The last lever of a spring drive turns the switch's main shaft 60° each way from open. It is driven by a roller, 15.9 mm in diameter, on a swinging rocker. Taking the shaft's centre as datum and angles anticlockwise from horizontal, the roller stands 28 mm out at 279.7° when open. As the shaft turns, it must be free to run outwards, to about 47 mm in one end place and 40 mm in the other.

The shaft's seat is 25 mm in diameter with a flat 10.5 mm below the centre at open, and ends at a 28.6 mm shoulder. The crank must hold its angle on it for good. Between the rocker and a link behind there are 7.3 mm free. The roller pushes with up to 2.8 kN, suddenly. 1,500 a year.

A roller that must push sideways and run outwards needs a radial slot. I make it 16.1 mm wide, 0.2 mm over the roller, with its end centres 27 and 49 mm from the shaft, so the roller never reaches either end.

The slot is closed at its outer end, and both walls are 9 mm wide. That end ties the walls together, but nothing holds it, so it sways with the push. With the roller far out, each wall takes about half the push and bends in an S over the 38 mm slot: 1,400 x 38 / 2 = 26,600 N mm, or about 310 MPa. Wear steel of 450 HB yields above 1,000 MPa, so the walls hold even if the suddenness doubles the stress. The roller also rolls on these edges, so I use wear steel, 6.35 mm thick, which fits the 7.3 mm space.

The bore has a flat that matches the shaft's and sets the angle. The crank is then welded against the shoulder, preheated because this steel hardens and can crack beside a weld. The profile is laser cut. A second, shorter arm with a 7 mm hole stands to the right.

The model, in CadQuery:

```python
"""Main crank."""

import math
import cadquery as cq

HEAVY = 6.35


def polar(radius, angle, centre=(0, 0)):
    a = math.radians(angle)
    return (centre[0] + radius * math.cos(a), centre[1] + radius * math.sin(a))


SEAT_D = 25
PIN_RADIUS = 28
PIN_ANGLE = 279.7
ROLLER_D = 15.875
ROLLER_RUN = 21
SEAT_FLAT = 10.5

CENTRE = (0, 0)
HUB_R = 22
TAIL_R = 15
ARM_WIDTH = 34

tail = (43, 12)
end = PIN_RADIUS + ROLLER_RUN

# The outline round the hub and the tail
heading = math.degrees(math.atan2(tail[1], tail[0]))
turn = math.degrees(math.acos((HUB_R - TAIL_R) / math.hypot(*tail)))
crank = (
    cq.Workplane("XY")
    .moveTo(*polar(HUB_R, heading - turn))
    .lineTo(*polar(TAIL_R, heading - turn, tail))
    .threePointArc(polar(TAIL_R, heading, tail), polar(TAIL_R, heading + turn, tail))
    .lineTo(*polar(HUB_R, heading + turn))
    .threePointArc(polar(HUB_R, heading + 180), polar(HUB_R, heading - turn))
    .close()
    .extrude(HEAVY)
)

# The arm, from the hub to the end of the roller's run
arm = (
    cq.Workplane("XY")
    .moveTo(*polar(end / 2, PIN_ANGLE))
    .slot2D(end + ARM_WIDTH, ARM_WIDTH, PIN_ANGLE)
    .extrude(HEAVY)
)
crank = crank.union(arm)

# The roller's slot
roller_width = ROLLER_D + 0.2
roller_slot = (
    cq.Workplane("XY")
    .moveTo(*polar((PIN_RADIUS - 1 + end) / 2, PIN_ANGLE))
    .slot2D(ROLLER_RUN + 1 + roller_width, roller_width, PIN_ANGLE)
    .extrude(HEAVY)
)

# The seat, with a flat below its centre
seat_r = SEAT_D / 2 + 0.05
flat = SEAT_FLAT + 0.05
half_flat = math.sqrt(seat_r**2 - flat**2)
seat = (
    cq.Workplane("XY", origin=(*CENTRE, 0))
    .moveTo(-half_flat, -flat)
    .threePointArc((0, seat_r), (half_flat, -flat))
    .close()
    .extrude(HEAVY)
)

tail_hole = cq.Workplane("XY").moveTo(*tail).circle(7 / 2).extrude(HEAVY)

result = crank.cut(roller_slot).cut(seat).cut(tail_hole)
```
